For storage, a hand cutter's lever must lock against its fixed handle. The latch turns in the lever's tail. Datum: its 4 mm pivot pin; x away from the lever's pivot, y toward the fixed handle.

- Slot in the lever 3.3 mm wide, shared with a 0.5 mm friction washer.
- With the handles fully squeezed, a fixed 3 mm cross pin stands at (−31.5, 38). Let go, the lever opens and draws the pin about 2 mm further from the pivot.
- The latch may come off only when the handles are squeezed again.
- Folded, it lies inside the lever's channel: the floor passes (−14, −1.9) and (−50, 9.6), the rim (−19, 16) and (−46, 24). A fingertip must still reach it at the open tail, within 13 mm behind the pivot.
- A rough pull on the handles loads it with 200 N.
- 50,000 a year.

The load is small and the slot narrow, so a flat blanking is enough: 2.5 mm DC01, tumbled and blackened, with no hardening. It leaves room in the slot for the friction washer.

The cross pin stands 49 mm from the pivot, and the arm reaches just past it to a hook. The hook's inner wall lies 53 mm out. When the squeeze ends, the pin slides about 2 mm into the hook and is caught behind its lip, so the latch can't swing off until the handles are squeezed again.

The arm is 4.5 mm deep. At 200 N the pin pulls 3.75 mm off the arm's centre line: 750 N mm on a section modulus of 8.4 mm³ is 89 MPa, and with the direct pull about 110 MPa. Soft steel carries that.

Behind the pivot a short tab points into the open tail. Pressing it down by 31° raises the arm out of the channel to the pin.

CAD program (CadQuery, mm):

```python
"""Latch.

Origin on the pivot pin, x along the arm to the hook. From the brief's x toward its y,
the arm is turned 164.8 degrees when folded and 133.8 when hooked on the cross pin.
"""

import math
import cadquery as cq

THIN_T = 2.5  # sheet thickness
LATCH = [(-4.7, 4.7, 4.2), (3, 4.7, 4), (8, 2.5, 5), (46, 2.5, 5), (54.5, 4.5, 2.5), (57, -4.5, 3), (53.5, -9.3, 2), (49.3, -8.3, 0.8), (53, -6, 1.5),
         (53, -2, 1.5), (8, -2, 5), (3, -4.7, 4), (-2.2, -4.7, 2), (-8.4, -9.5, 2.1), (-11.3, -6.1, 2.1), (-4.7, -1, 2)]
LATCH_EYE = 4.2


def blank(corners):
    """A flat outline with rounded corners."""
    points = [cq.Vector(x, y, 0) for x, y, _ in corners]
    flat = cq.Face.makeFromWires(cq.Wire.makePolygon(points, close=True))
    for radius in sorted({c[2] for c in corners} - {0}):
        flat = flat.fillet2D(
            radius,
            [v for v in flat.Vertices() if any(r == radius and math.dist((x, y, 0), v.toTuple()) < 1e-3 for x, y, r in corners)],
        )
    return flat.outerWire()


corners = LATCH
thickness = THIN_T
eye = LATCH_EYE

piece = (
    cq.Workplane("XY")
    .add(blank(corners))
    .toPending()
    .extrude(thickness / 2, both=True)
    .cut(cq.Workplane("XY").circle(eye / 2).extrude(thickness, both=True))
)

result = piece
```
